Fuses, a contactor, a terminal block and a converter, 0.7 kg in all, ride on one tray along the left side of a robot's dry hull, and the tray must lift out complete; 200 a year. With x from the hull's middle toward the tail and y from the centre line to the left, it rests on two cross beams whose facing sides are at x ±252, with M5 screws at x ±265, y 130; a battery 150 mm wide lifts out beside it about the centre line, and cables need 15 mm along the wall at y 198. The units are held by M4 screws at y 100 (x 172, 238), y 131 and 169 (x 172, 232), y 132 and 170 (x −90, −68), y 106 and 166 (x 122), y 126 (x ±46) and y 148 (x −203, −117), and the hull opening is 570 mm long and 288 mm wide, about the same centre line.

The width follows from the neighbours. The tray runs from y 84 to 180: 9 mm clear of the battery on its way out, and 18 mm from the wall for cables. The length is 560 mm, which passes the opening with 5 mm at each end and reaches over both beams. The opening ends at y 144, so the tray can't rise straight up: with the battery out, it slides 42 mm toward the centre line and then passes the opening's side with 6 mm.

A flat 2 mm sheet over a 504 mm gap would drum on rough ground, so both long edges are folded down 14 mm. The folds are 502 mm long and hang between the beams with 1 mm at each end. They stiffen the tray and also place it lengthwise, which helps the screws to find their nuts. Those holes are 7 mm for M5, since the nuts in the beams are welded and may be a little off.

Sixteen 5.4 mm holes take clinched M4 nuts, so each unit is screwed down from above with no spanner underneath. 5052 bends without cracking and is soft enough for the nuts to clinch.

The part in FreeCAD (millimetres):

```python
"""Power tray. Here y runs to the robot's right, so this left tray lies at negative y; x runs toward the tail."""

import FreeCAD as App
import Part
from FreeCAD import Vector

WHEELBASE = 544
AXLE_X = WHEELBASE / 2
SHEET = 2
MEMBER_W = 40
TRAY_L, TRAY_W, TRAY_H, TRAY_Y, TRAY_SCREW_X, TRAY_SCREW_Y = 560, 96, 14, 132, 265, 130
TRAY_SCREWS = [(i * TRAY_SCREW_X, j * TRAY_SCREW_Y) for i in (-1, 1) for j in (-1, 1)]
FUSE_FEET = [(-33, 0), (33, 0)]
BRANCH_FEET = [(0, -19), (0, 19)]
CONTACTOR_FEET = [(0, -30), (0, 30)]
BLOCK_FEET = [(-46, 0), (46, 0)]
CONVERTER_FEET = [(-43, 0), (43, 0)]
RECEIVER_FEET = [(-31, 0), (31, 0)]
UNITS = {  # x, y, turn and feet
    "main fuse": (205, -100, 0, FUSE_FEET), "charge fuse": (232, -150, 0, BRANCH_FEET), "control fuse": (172, -150, 0, BRANCH_FEET),
    "48 V fuse": (-68, -151, 0, BRANCH_FEET), "12 V fuse": (-90, -151, 0, BRANCH_FEET), "contactor": (122, -136, 0, CONTACTOR_FEET), "block": (0, -126, 0, BLOCK_FEET),
    "12 V": (-160, -148, 0, CONVERTER_FEET), "24 V": (-90, 148, 180, CONVERTER_FEET), "receiver": (225, 132, 90, RECEIVER_FEET)}
WIDE = {5: 6, 6: 7}  # clearance holes over nuts and studs that are placed by welding
NUT_HOLE = {3: 4.2, 4: 5.4, 5: 6.4}


def on_tray(unit, dx=0, dy=0):
    x, y, turn, _ = UNITS[unit]
    return App.Placement(Vector(x, y, 0), App.Rotation(Vector(0, 0, 1), turn)).multVec(Vector(dx, dy, 0))


def unit_screws(j):
    """Where the units of the left or the right tray are screwed down."""
    points = [on_tray(unit, *foot) for unit, (_, y, _, holes) in UNITS.items() if y * j > 0 for foot in holes]
    return [(p.x, p.y) for p in points]


def drilled(shape, d, places, depth):
    return shape.cut([Part.makeCylinder(d / 2, depth, Vector(x, y, 0), Vector(0, 0, -1)) for x, y in places])


def rounded_block(length, width, height, y, top, radius):
    """A block centred on x = 0 and the given y, with its two long top edges rounded."""
    block = Part.makeBox(length, width, height, Vector(-length / 2, y - width / 2, top - height))
    edges = [e for e in block.Edges if abs(e.CenterOfMass.z - top) < 1e-3 and abs(e.CenterOfMass.x) < 1e-3]
    return block.makeFillet(radius, edges)


def side_tray(j):
    """Its top lies on z = 0; the flanges hang between the cross members and locate it."""
    flange, y = AXLE_X - MEMBER_W / 2 - 1, j * TRAY_Y
    # bends of inside radius SHEET
    outside = rounded_block(2 * flange, TRAY_W, TRAY_H, y, 0, 2 * SHEET)
    inside = rounded_block(2 * flange + 2, TRAY_W - 2 * SHEET, TRAY_H, y, -SHEET, SHEET)
    # the web runs on past the flanges, as wide as its flat part
    web_w = TRAY_W - 4 * SHEET
    web = Part.makeBox(TRAY_L, web_w, SHEET, Vector(-TRAY_L / 2, y - web_w / 2, -SHEET))
    sheet = outside.cut(inside).fuse(web).removeSplitter()
    sheet = drilled(sheet, WIDE[6], [(x, y) for x, y in TRAY_SCREWS if y * j > 0], 2 * SHEET)
    return drilled(sheet, NUT_HOLE[4], unit_screws(j), 2 * SHEET)


tray = side_tray(-1)

result = tray
Part.show(result)
```
